An electromagnetic clutch, used as a holding brake on a wearer's back, needs a base between it and a flat aluminium plate. All positions are from the shaft's axis. The clutch field has a 52 mm square flange with four M3 holes 43 mm square and a 20 mm bore; it gives off 10 W and reacts 2.4 N m. The base also holds the shaft's inner bearing, 16 mm outside and 5 mm wide, which carries 28 N across the shaft and 45 N along it, toward the plate, from a spring at the outer bearing.

Four posts at 33 mm radius, at 0, 90, 180 and 270°, have 9.95 mm spigots and M3 threads, and carry the outer bearing. The two bearings must line up well enough for a 0.2 mm air gap. The plate offers M4 threads 66 mm square, and its face must stay clear of screw heads. Ten a year.

Heat settles the material. Through 7 mm of aluminium under the flange, 10 W cost about 0.2 K; through printed nylon they would cost over 100 K. I mill the bracket from 6061-T6, with flat faces toward the flange and the plate.

It is 80 mm square, which leaves 7 mm outside the centres of the mounting holes. The 7 mm thickness is the bearing's 5 mm plus a 2 mm shoulder with a 14 mm bore.

A 19.9 mm pilot, 2 mm high, centres the field. Field face, pilot, bearing seat and the four 10 mm post sockets are cut in one set-up, because together they decide whether the air gap is even. The sockets are 2.5 mm deep and place the posts, so the screws only clamp. Those screws are countersunk from behind, and the bracket lies flat on the plate.

The model, in CadQuery:

```python
"""Clutch bracket. Lies flat between the field's flange and the back plate, and leads the coil's heat into the plate."""

import cadquery as cq

M3_CLEAR = 3.4
M4_CLEAR = 4.5
BASE_W, BASE_T, MOUNT_GAP = 80, 7, 66
POST_R = 33
SOCKET_D = 10
POST_SOCKET = 2.5
PILOT_D, PILOT_H, LEAD_IN, M3_SINK = 19.9, 2, 0.4, 6.9
BEARING_OD = 16
BEARING_W = 5
SHOULDER_BORE = 14
FLANGE_GAP = 43

pilot = (
    cq.Workplane("XY")
    .circle(PILOT_D / 2)
    .extrude(BASE_T + PILOT_H)
    .faces(">Z")
    .edges()
    .chamfer(LEAD_IN)
)

part = (
    cq.Workplane("XY")
    .rect(BASE_W, BASE_W)
    .extrude(BASE_T)
    .edges("|Z")
    .fillet(7)
    .union(pilot)
    .faces(">Z")
    .workplane(offset=-PILOT_H, origin=(0, 0, 0))
    .polarArray(POST_R, 0, 360, 4)
    .hole(SOCKET_D, POST_SOCKET)
    .faces("<Z")
    .workplane(origin=(0, 0, 0))
    .polarArray(POST_R, 0, 360, 4)
    .cskHole(M3_CLEAR, M3_SINK, 90)
    .faces(">Z")
    .workplane(origin=(0, 0, 0))
    .cskHole(BEARING_OD, BEARING_OD + 2 * LEAD_IN, 90, BEARING_W + PILOT_H)
    .faces(">Z")
    .workplane(origin=(0, 0, 0))
    .hole(SHOULDER_BORE)
    .faces(">Z")
    .workplane(origin=(0, 0, 0))
    .rarray(FLANGE_GAP, FLANGE_GAP, 2, 2)
    .hole(3)  # M3
    .faces(">Z")
    .workplane(origin=(0, 0, 0))
    .rarray(MOUNT_GAP, MOUNT_GAP, 2, 2)
    .hole(M4_CLEAR)
)

result = part
```
